- Seals the end plates of a camera pod against dust and splashing water, 0 to 40 °C.
- The pod is a tube, 80 × 82 mm outside with 8 mm corners and a 4 mm wall, closed front and back.
- Each end plate has a spigot, 70.8 × 72.8 mm with 4 mm corners, that rests on the tube's floor and so sits 0.6 mm below centre.
- The front plate's rim is 78.4 × 80.4 mm; the back's is 80 × 82.
- Fixed spacers leave 1.3 mm between rim and tube.
- The plates come off for camera service and go back on.
- Sawn, painted tube ends: slightly uneven.
- The same piece should fit front and back. Volume: 400 a year.

The gap is set by spacers and the tube's ends are uneven, so the seal has to be soft and follow them with little force. I choose closed-cell EPDM foam, 2 mm thick. At 1.3 mm it is squeezed 35 %, which takes up the unevenness without bowing the plates. Closed cells don't soak up water.

It is a flat ring, cut from sheet. The outside follows the smaller, front rim at 78.4 × 80.4 mm, so it doesn't show at either end. The inside follows the spigot, which holds the ring in place during assembly without glue.

Because the spigot sits 0.6 mm low, the opening does too. The ring is therefore 3.2 mm wide at the bottom, 3.8 at the sides and 4.4 at the top. On the tube's 4 mm wall it bears 3.2 mm all round. The offset means it has a right way up, but it can be turned over left to right, so one piece serves both ends.

The model, in build123d:

```python
"""Pod gasket."""

from build123d import *

GASKET_T = 2
SPIGOT_PLAY = 0.6  # on each side, in a hollow as extruded (EN 12020-2)
POD_W = 80
POD_H = 82
POD_R = 8
POD_WALL = 4
BEZEL_INSET = 0.8


def slab(w, h, r, z0, z1, mode=Mode.ADD, centre=(0, 0)):
    with BuildSketch(Plane.XY.offset(z0)) as outline:
        with Locations(centre):
            RectangleRounded(w, h, r)
    extrude(outline.sketch, z1 - z0, mode=mode)


def pod_spigot(z0, z1, mode=Mode.ADD):
    """It lies on the pod's floor, and is clear of the other three walls."""
    slab(POD_W - 2 * (POD_WALL + SPIGOT_PLAY), POD_H - 2 * (POD_WALL + SPIGOT_PLAY), POD_R - POD_WALL, z0, z1, mode, (0, -SPIGOT_PLAY))


with BuildPart() as part:
    slab(POD_W - 2 * BEZEL_INSET, POD_H - 2 * BEZEL_INSET, POD_R - BEZEL_INSET, 0, GASKET_T)
    pod_spigot(0, GASKET_T, Mode.SUBTRACT)

result = part.part
```
